Eight of these arms go into each floor robot, 16,000 a year in all, and let its cleaning head and its mop rise and fall without tilting. Each arm joins a fixed pivot to a moving one that lies 79.0 mm away horizontally and 12.5 mm lower, and the moving end travels from 10 mm below that position to 25 mm above it. Both pivots are shoulder screws, 8 mm in diameter and 6 mm long, with pressed-in polymer bushes: 10 mm outside, a barrel 4.8 mm long and a 1 mm flange. A second arm runs parallel, 44 mm above. When the head strikes a step, one arm may carry 1,200 N along its length. Dust and cleaning damp get everywhere.

The pivots are √(79.0² + 12.5²) = 80 mm apart, which fixes the length. The rest is a flat strap with round ends, laser cut from 4 mm S235. It needs no bends.

Four millimetres suits the bush: its 4.8 mm barrel passes right through and stands 0.8 mm proud, so steel never rubs on the screw's head. At 20 mm wide, 5 mm of steel remains on each side of the 10 mm bore. The 1,200 N load then gives 1,200 / (10 × 4) = 30 MPa at the weakest section. Two parallel arms keep at least 22 mm between them.

The bores are reamed after cutting, because a laser-cut hole is too rough and tapered for a press fit. The arm is tumbled to take off the burrs and zinc plated, with the bores masked to keep their size.

The model, in CadQuery:

```python
"""Link."""

import cadquery as cq

LINK_L = 80
LINK_T = 4

link = (
    cq.Workplane("XY")
    .slot2D(LINK_L + 20, 20)
    .extrude(LINK_T / 2, both=True)
    .cut(
        cq.Workplane("XY")
        .pushPoints([(LINK_L / 2, 0), (-LINK_L / 2, 0)])
        .circle(10 / 2)
        .extrude(LINK_T, both=True)
    )
)

result = link
```
